An artificial knee swings through 135° on this axle. Measure from its middle.

The thigh side is a metal head with two cheeks, each from 10.25 to 20 mm out, reamed to 16 mm; between them the axle is bare. An M4 set screw in one cheek, 15 mm from the middle, points at the axle and has to stop it turning and sliding. The axle may be put in either way round, and must draw out again for service.

The shank side turns on caged needle rollers without inner rings. With their cages, which are a little longer than the rollers, they reach from 23.2 to 39.6 mm out on each side, on a 16 mm circle. Plastic caps close both ends at 39.7 mm.

Radial load is up to 11 kN, shared by both sides. Rain and sweat can get in. Every gram counts, as the leg is worn all day. Yearly need: 1,000.

The rollers run directly on the axle, so its surface is a bearing race. That calls for 100Cr6, turned, hardened and ground to 15.99 mm, with thin chrome against rust.

Each side carries 5.5 kN. From the rollers' middle to the cheek's middle is 16.3 mm, which makes 90 N m. The weakest section is the groove for the set screw, 15 mm outside and 11.5 mm inside, with a modulus of 217 mm³: 413 MPa, before the notch is counted. Sharp corners in the groove would about triple that to some 1,200 MPa, and under repeated load a crack could start there. So both grooves have 0.5 mm radii in their corners: the peak is then about 800 MPa, which hardened bearing steel bears, and 4 mm of flat floor is left for the screw's tip. The 11.5 mm bore takes out half the weight of a solid bar.

There are two grooves, 15 mm either side of the middle, so the axle fits both ways round. Each is 5 mm wide and 0.5 mm deep. The screw's burr stays below the ground surface, and the axle still slides out. At 78.8 mm long it leaves 0.3 mm to each cap, and 0.6 mm chamfers lead it through the rollers.

The model, in build123d:

```python
"""Knee axle."""

import math
from typing import NamedTuple
from build123d import *

MEDIAL = (-1, 0, 0)
DRILL_POINT = 140


def sin(angle):
    return math.sin(math.radians(angle))


def cos(angle):
    return math.cos(math.radians(angle))


class Bore(NamedTuple):
    """A hole from its mouth: kind is drill, flat, ream or tap; sink is a 90 degree lead-in's diameter."""
    at: tuple
    way: tuple
    d: float
    depth: float
    kind: str = "drill"
    sink: float = 0
    fine: float = 0
    tip: float = DRILL_POINT

    @property
    def pitch(self):
        return self.fine or PITCH[self.d]

    @property
    def drill(self):
        """Diameter and depth of the drilled hole."""
        if self.kind == "tap":
            return round(self.d - self.pitch, 2), self.depth + 2 * self.pitch
        if self.kind == "ream":
            return round(self.d - 0.2, 1), self.depth + 0.7
        return self.d, self.depth

    def seat(self, out=0):
        """Where a screw's head bears, so far out from the mouth."""
        return Location(Plane(Vector(self.at) - Vector(self.way) * out, z_dir=-Vector(self.way)))


PITCH = {1.6: 0.35, 2: 0.4, 3: 0.5, 4: 0.7, 5: 0.8, 6: 1, 8: 1.25, 10: 1.5}
KNEE_RANGE = 135
HUB_R = 15
HEEL_FACE = KNEE_RANGE - 180
AXLE_D, AXLE_BORE, AXLE_HALF = 16, 11.5, 39.4
HEEL = Plane((0, HUB_R * cos(HEEL_FACE), HUB_R * sin(HEEL_FACE)), MEDIAL, (0, cos(HEEL_FACE), sin(HEEL_FACE)))
AXLE_LOCK = Bore(tuple(HEEL.from_local_coords((15, 0, 0))), tuple(-HEEL.z_dir), 4, 10, "tap")


def outline(*corners, plane=Plane.XZ):
    """A closed sketch through corners (u, v) or (u, v, fillet radius)."""
    with BuildSketch(plane) as sketch:
        with BuildLine():
            Polyline(*(corner[:2] for corner in corners), close=True)
        make_face()
        for u, v, radius in (corner for corner in corners if len(corner) == 3):
            fillet(sketch.vertices().sort_by_distance((u, v, 0))[0], radius)
    return sketch.sketch


with BuildPart() as part:
    Cylinder(AXLE_D / 2 - 0.005, 2 * AXLE_HALF)
    chamfer(part.edges().filter_by(GeomType.CIRCLE), 0.6)
    Hole(AXLE_BORE / 2)
    floor, over = AXLE_D / 2 - 0.5, AXLE_D / 2 + 0.5
    for z in (AXLE_LOCK.at[0], -AXLE_LOCK.at[0]):  # the set screw's seat, either way round; its corners are round against cracks
        revolve(outline((floor, z - 2.5, 0.5), (over, z - 2.5), (over, z + 2.5), (floor, z + 2.5, 0.5)), mode=Mode.SUBTRACT)

result = part.part
```
